This is the moving flap on each tail panel of a survey drone: two per aircraft, 200 a year. Measure from the hinge line, in mm.

It fills a notch 247 long between fuselage and tail cap, and ends 40 behind the hinge. The panel's edge ahead of it is 11.6 thick at the inner end and 10.6 at the outer; the flap must not stand proud of it. That edge starts 0.2 ahead of the hinge line and leans forward, away from the flap, 10° from upright.

The hinge is a woven tape, 0.3 thick and 15 wide, half of it held by you. Throw is 25° each way. A horn with two pegs, 2.4 across, at 13 and 22 behind the hinge, stands 91.5 from the flap's inner end. The servo can put 67 N on it.

The wing's ailerons, 500 long and two per aircraft, have the same chord and almost the same gap, so a shared section would be welcome. Full sun, rain.

Constant chord and a nearly constant gap allow one section over the full length. With the ailerons it adds up to about 150 m a year, so a hollow extruded profile pays, and each flap is a square saw cut 245 mm long. ASA keeps its colour and toughness in the sun without paint.

The section is 10.4 mm thick just behind the hinge, below the panel's thinnest edge, and tapers to 1.2 at the back. The walls are 0.7 mm.

The tape is glued into a slot 0.6 high that reaches 8 mm in. The slot's lips end 0.2 mm from the hinge line, so hardly any tape is free. Above and below, the front face leans back 22°. With the panel's 10° this opens 32°, against 25° of throw.

Two 2.5 mm holes go right through for the horn's pegs, so both walls share the servo's push.

The part in OpenSCAD (millimetres):

```openscad
// Ruddervator. x runs outboard from the pushrod's middle, 95 from the flap's inner end; y runs aft from the hinge line.

$fn = 96;

SEAM = 0.2;  // sets the hollow's front corners further back, so that the leaning front wall keeps its thickness
EDGE = 0.6;
PROFILE_WALL = 0.7;
SURFACE_CHORD = 40;
SURFACE_T = 10.4;
STRIP_W = 15;
// both lips of each slot run up to the hinge line in a V, so that only 0.4 of the strip is free
STRIP_SLOT = 0.6;
HINGE_NOSE = [0.2, 0.7];
LINK_W = 5;
HORN_T = 2;
PEG_Y = [13, 22];
PEG_D = 2.5;
HORN_OFFSET = -(LINK_W + HORN_T) / 2;  // the horn stands beside the pushrod
RUDDER_X = [63, 308];
RUDDER_HORN_X = 158;

RUDDER_SPAN = [for (x = RUDDER_X) x - RUDDER_HORN_X];

// Half the thickness of a control surface, y behind its hinge.
function surface_half(y) =
    EDGE + (SURFACE_T / 2 - EDGE) * (SURFACE_CHORD - y) / (SURFACE_CHORD - 2);

// The upper half of an outline, closed by its mirror image below.
function both_halves(half) =
    concat(half, [for (i = [len(half) - 1 : -1 : 0]) [half[i][0], -half[i][1]]]);

// Outline and hollow of the control surfaces' section: (y, z) from the hinge.
module surface_profile() {
    slot = STRIP_SLOT / 2;
    depth = STRIP_W / 2 + 0.5;
    outside = [
        [depth, slot],
        [HINGE_NOSE[0], slot],
        HINGE_NOSE,
        [2, SURFACE_T / 2],
        [SURFACE_CHORD, EDGE]
    ];
    inside = [
        [depth + PROFILE_WALL, slot + PROFILE_WALL],
        [HINGE_NOSE[0] + PROFILE_WALL + SEAM, slot + PROFILE_WALL],
        [2.6, surface_half(2.6) - PROFILE_WALL],
        [36, surface_half(36) - PROFILE_WALL]
    ];
    difference() {
        polygon(both_halves(outside));
        polygon(both_halves(inside));
    }
}

module ruddervator(span) {
    difference() {
        translate([span[0], 0, 0])
            rotate([90, 0, 90])
                linear_extrude(height = span[1] - span[0])
                    surface_profile();
        for (y = PEG_Y)
            translate([HORN_OFFSET, y, 0])
                cylinder(d = PEG_D, h = 20, center = true);
    }
}

ruddervator(RUDDER_SPAN);
```
